This is the outer sheet of a foam-filled refrigerator door, which is 524 mm wide, 720 high and 50 thick. It covers the front from the hinge edge as far as the handle, the hinge edge itself, and the first part of the back.

Taking x from the hinge edge, a full-height handle profile begins at x = 462 and hooks 18 mm in behind the front sheet. On the back, a plastic gasket channel begins at x = 20 and laps 6 mm over the sheet. Steel caps 2 mm thick close the top and bottom and must be joined to it. The same door is also used upside down, for the other hand. Kitchen staff knock it with trolleys and wipe it with detergent. Yearly need: 4,500.

Detergent and knocks call for stainless 304. At 0.8 mm it can be welded to the caps, and the foam bonded behind it takes up dents.

One sheet makes the front, the hinge edge and a 20 mm return on the back, so the only upright edges are at the handle and under the gasket channel, where other parts cover them. The front bend has an outside radius of 12 mm, which is kinder to hands and easier to wipe than a sharp corner. The rear bend is tight, with 0.8 mm inside, so that the back stays flat right up to the channel.

The front ends at 462 mm in a plain straight edge, and the handle's hook lies flat behind it. The section is the same over the full 720 mm and has no holes, so the piece serves either hand. It is laser-cut and folded on a press brake, the front bend with a large-radius tool.

The part in OpenSCAD (millimetres):

```openscad
// Door skin.

$fn = 96;

SKIN = 0.8;
DOOR_H = 720;
DOOR_R = 12;
DOOR_FRONT = -60;
DOOR_BACK = -10;
GRIP_X0 = 462;
GASKET_IN = 25;
RETAINER_W = 10;
RETURN = GASKET_IN - RETAINER_W / 2;

// centres of the two bends
BACK_BEND = [2 * SKIN, DOOR_BACK - 2 * SKIN];
FRONT_BEND = [DOOR_R, DOOR_FRONT + DOOR_R];

// points of a quarter arc about c, from angle a0 to a1
function quarter(c, r, a0, a1) =
    let (n = $fn / 4)
    [for (i = [0 : n])
        let (a = a0 + (a1 - a0) * i / n)
        c + r * [cos(a), sin(a)]];

module door_skin() {
    linear_extrude(height = DOOR_H, center = true)
        polygon(concat(
            // outside face, from the return to the grip
            [[RETURN, DOOR_BACK]],
            quarter(BACK_BEND, 2 * SKIN, 90, 180),
            quarter(FRONT_BEND, DOOR_R, 180, 270),
            [[GRIP_X0, DOOR_FRONT]],
            // inside face, back to the return
            [[GRIP_X0, DOOR_FRONT + SKIN]],
            quarter(FRONT_BEND, DOOR_R - SKIN, 270, 180),
            quarter(BACK_BEND, SKIN, 180, 90),
            [[RETURN, DOOR_BACK - SKIN]]
        ));
}

door_skin();
```
